A walking sculpture has a long body divided by upright cross-walls, with moving legs on both sides of each. This is one such wall. Datum: the crank axis; y across the body, z up.

- Holds a ball bearing, 16 mm outside and 5 wide, at (0, 0); up to 130 N radially.
- Passes two 3 mm hip rods at (±66.5, 46.5).
- Three lengthwise rails, 6 mm thick and 28 deep, lie at y = -84, 0 and 84 with their tops at z = 105. Each is notched 14 mm deep from below.
- A deck 180 wide and 4 thick lies on z = 105, with slots 20.2 long at y = ±42.
- Walls stand at 60 mm pitch; leave at least 53.5 clear between them.
- A crank pin must slide out underneath: stay above z = -30.
- Visitors should see the movement through it.
- Dry indoor air. Four a year.

Everything this wall holds lies in one plane, so it can be a flat piece: 6 mm plywood, laser-cut, which leaves 54 mm between walls. The bearing seat is reamed to 16.05 mm for bonding, and the rod holes are drilled 3.1.

The outline is a U, 180 wide to match the deck, with a bottom radius of 90. It ends 12 mm below the crank axis. That leaves 4 mm of wood under the bearing and stays well above the path of the crank pin. The bearing presses with 130 / (16 x 5) = 1.6 MPa.

Four windows open the view. The cross between them is 22 mm wide; its upright runs down to the bearing, and its level bar runs through both hip holes. The rim is 21.5 mm at the sides.

Slots 6.2 wide and 14 deep take the notched rails. Two tabs, 20 wide and 3.5 high, enter the deck and stay just below its surface.

The part in build123d (millimetres):

```python
"""Inner rib, lying flat: x is the brief's y, y is its z, both from the crank axis, and the thickness rises from z = 0."""

from build123d import *

PLY, THIN_PLY = 6.0, 4.0  # the sheets in hand, as measured
SLOT_PLAY = 0.2  # glue room in slots and mortises, over the measured sheet
RIB_RADIUS, RIB_TOP, RIB_KEEL = 90, 105, 12
RIB_CENTRE = RIB_RADIUS - RIB_KEEL
RIB_RIM, CROSS_BAR, WINDOW_TOP, WINDOW_CORNER = 21.5, 22, 87, 2
RAIL_Y, RAIL_DEPTH = 84, 28
DECK_TAB_Y, DECK_TAB_WIDTH = 42, 20
HIP_Y, HIP_Z = 66.5, 46.5
ROD_HOLE = 3.1
BEARING_SEAT = 16.05


def rib_outline(radius, top):
    with BuildSketch() as outline:
        with BuildLine():
            Polyline((-radius, RIB_CENTRE), (-radius, top), (radius, top), (radius, RIB_CENTRE))
            ThreePointArc((radius, RIB_CENTRE), (0, RIB_CENTRE - radius), (-radius, RIB_CENTRE))
        make_face()
    return outline.sketch


def rib_windows():
    """Four windows round a cross."""
    inside = rib_outline(RIB_RADIUS - RIB_RIM, WINDOW_TOP)
    with BuildSketch() as windows:
        add(inside)
        with Locations((0, HIP_Z)):
            Rectangle(2 * RIB_RADIUS, CROSS_BAR, mode=Mode.SUBTRACT)
            Rectangle(CROSS_BAR, 2 * RIB_RADIUS, mode=Mode.SUBTRACT)
        fillet([v for v in windows.vertices() if abs(v.Y - RIB_CENTRE) > 0.01], WINDOW_CORNER)
    return windows.sketch


def rib_blank():
    """What all ribs share: the U, the bearing seat and the holes for the hip rods."""
    outside = rib_outline(RIB_RADIUS, RIB_TOP)
    with BuildSketch() as blank:
        add(outside)
        Circle(BEARING_SEAT / 2, mode=Mode.SUBTRACT)
        with Locations((-HIP_Y, HIP_Z), (HIP_Y, HIP_Z)):
            Circle(ROD_HOLE / 2, mode=Mode.SUBTRACT)
    return blank.sketch


def halved_rib_blank():
    """A rib between two bays: slots from the top take the three rails, two tabs enter the deck."""
    blank = rib_blank()
    with BuildSketch() as halved:
        add(blank)
        with Locations(*[(y, RIB_TOP) for y in (-RAIL_Y, 0, RAIL_Y)]):
            Rectangle(PLY + SLOT_PLAY, RAIL_DEPTH, mode=Mode.SUBTRACT)
        with Locations((-DECK_TAB_Y, RIB_TOP), (DECK_TAB_Y, RIB_TOP)):
            Rectangle(DECK_TAB_WIDTH, 2 * (THIN_PLY - 0.5))
    return halved.sketch


blank, windows = halved_rib_blank(), rib_windows()
with BuildPart() as rib:
    with BuildSketch():
        add(blank)
        add(windows, mode=Mode.SUBTRACT)
    extrude(amount=PLY)

result = rib.part
```
